This is the dry hull of a small underwater robot: battery, computer and motor controllers live in it, and their heat has to reach the sea.

Datum is the front end face. The end fittings' shoulders stand 327 mm apart and bear on the tube's ends. Their spigots are Ø185.8 and 17 long. Each carries two O-rings of 3.5 mm cord in grooves with a Ø180.5 root, made for a Ø186 bore.

Four frame hoops, each 6 mm wide, clamp the outside at Ø192. They start at 12, 89, 234 and 311 mm. A Ø182 bulkhead slides through from the rear and stays at 72 to 82 mm.

Outside pressure is 3 bar at test. Sea water all year; the end fittings come off for service many times. Ten a year.

Heat rules out a plastic tube, and stainless steel would weigh nearly three times as much, so I take 6061-T6, anodised against the sea.

The outside is given at 192. A bore of 184 lets the 182 bulkhead slide with 1 mm all round and leaves a 4 mm wall. Only the ends need accuracy: each is bored to 186 for 20 mm, which cleans up a drawn bore and seats the 17 mm spigot. The O-rings are squeezed from 3.5 to 2.75 mm, or 21%.

At the seats 3 mm of wall remain: 0.3 · 96 / 3 = 9.6 MPa at test. Even an endless tube with the 4 mm wall between them would collapse only at 69,000 / 3.64 · (4 / 94)³ = 1.46 MPa, nearly five times the test pressure.

The mouth opens to 187.4 over 2 mm. The rings stand at about 187.5 when free, so they slip in without being cut, service after service. Each half is turned and bored in soft jaws, which spare the thin wall.

The model, in FreeCAD:

```python
"""Pressure tube."""

import FreeCAD as App
import Part
from FreeCAD import Vector

EDGE = 0.5  # lead-in chamfer of turned pieces
TUBE_D = 192
TUBE_BORE = 184
TUBE_L = 327
TUBE_SEAT_D, TUBE_SEAT_L = 186, 20  # 1 a side cleans up a drawn bore


def section(outside, inside):
    """Half the section of a turned piece."""
    points = [Vector(d / 2, 0, z) for d, z in [*outside, *reversed(inside)]]
    return Part.Face(Part.makePolygon(points + points[:1]))


TUBE_OUTSIDE = [(TUBE_D - 2 * EDGE, 0), (TUBE_D, EDGE), (TUBE_D, TUBE_L - EDGE), (TUBE_D - 2 * EDGE, TUBE_L)]
TUBE_INSIDE = [(TUBE_SEAT_D + 1.4, 0), (TUBE_SEAT_D, 2), (TUBE_SEAT_D, TUBE_SEAT_L), (TUBE_BORE, TUBE_SEAT_L + 1)]
TUBE_INSIDE += [(d, TUBE_L - z) for d, z in reversed(TUBE_INSIDE)]

tube = section(TUBE_OUTSIDE, TUBE_INSIDE).revolve(Vector(0, 0, 0), Vector(0, 0, 1), 360)

result = tube
Part.show(result)
```
